A cabin robot's battery sits behind an opening in the underside of its white hull. The opening needs a lid.
- Datum: centre of the opening, x across, y along.
- Opening: 173 × 314 mm, nearly square corners. The seats lie 3 mm below the hull's surface: along both long sides from x = 80 outward, for y up to ±120, and across both ends. The lid should be flush.
- Threaded M3 seats at (±65, ±149). Screw heads must not stand out.
- The battery ends 32 mm behind the lid.
- A 60 mm fan on the opposite side of the hull draws cabin air through. There is no natural convection in weightlessness, so air has to enter here, but fingers must not.
- UL 94 V-0, white.
- Six a year.

A flat lid in a flat opening needs no forming. It is milled from 3 mm ABS sheet in a V0 grade, white right through, so it needs no paint. A laser would melt the edges and give off hydrogen cyanide, and hydrogen bromide too, as most V0 grades of ABS contain bromine. A 3 mm cutter passes the slots. The sheet's thickness is the depth of the seats, which makes it flush as cut.

It measures 172 × 313.6 mm with 1 mm corners, so there is 0.5 mm of gap at each side and 0.2 mm at each end. Four countersunk M3 holes at (±65, ±149) take the screws. The cone goes 1.7 mm deep and leaves 1.3 mm under the head.

Air enters by ten slots, five near each end, centred at y = ±115. Each is 4 × 44 mm, too narrow for a finger, and together they open about 1,700 mm². The 8 mm pitch leaves 4 mm bars between them.

The part in build123d (millimetres):

```python
"""Belly hatch."""

from build123d import *

PLAY = 0.2  # gap at each end of the lid
CLEAR = {2: 2.4, 2.5: 2.9, 3: 3.4, 4: 4.5, 5: 5.5}
SINK = 2.24  # countersink, in thread diameters (ISO 10642)
SPINE_X = 86
COVER_T = 3
BELLY_SCREW = (65, 149)
CHIN_Y = 157
VENT, VENT_PITCH = (4, 44), 8


def corners(x, y, z=0, at=(0, 0)):
    return [Vector(at[0] + i * x, at[1] + j * y, z) for i in (1, -1) for j in (1, -1)]


def frame(origin, z_dir, x_dir=None):
    return Plane(origin=origin, x_dir=x_dir, z_dir=z_dir).location


def facing(points, way):
    """Frames on the given points whose z points out of the work."""
    return [frame(point, way) for point in points]


def polygon(points, plane=Plane.XY, round_at=()):
    """A closed outline; round_at pairs a corner's number with its radius."""
    with BuildSketch() as outline:
        Polygon(*points, align=None)
        for index, radius in round_at:
            fillet(outline.vertices().sort_by_distance((*points[index], 0))[0], radius)
    return plane * Face(outline.face().outer_wire())


def slot(size, plane=Plane.XY, at=(0, 0), inset=0, rotation=0):
    with BuildSketch() as outline:
        with Locations(at):
            SlotOverall(size[0] - 2 * inset, size[1] - 2 * inset, rotation=rotation)
    return plane * outline.face()


def rise(face, way, mode=Mode.ADD):
    """Extrudes an outline by a vector."""
    extrude(face, amount=Vector(way).length, dir=Vector(way).normalized(), mode=mode)


def shaped_holes(frames, section):
    drill = Solid.revolve(polygon(section, Plane.XZ), 360, Axis.Z)
    add([at * drill for at in frames], mode=Mode.SUBTRACT)


def sunk_holes(frames, thread, depth):
    head, shank = SINK * thread / 2, CLEAR[thread] / 2
    shaped_holes(frames, [(0, 0), (head, 0), (shank, shank - head), (shank, -depth), (0, -depth)])


UP = (0, 0, 1)


def vents(y):
    return [slot(VENT[::-1], at=(k * VENT_PITCH, y), rotation=90) for k in range(-2, 3)]


def belly_blank():
    with BuildSketch() as blank:
        RectangleRounded(2 * SPINE_X, 2 * (CHIN_Y - PLAY), 1)
        add(vents(115) + vents(-115), mode=Mode.SUBTRACT)
    return blank.face()


with BuildPart() as hatch:
    rise(belly_blank(), (0, 0, COVER_T))
    sunk_holes(facing(corners(*BELLY_SCREW, COVER_T), UP), 3, COVER_T)

result = hatch.part
```
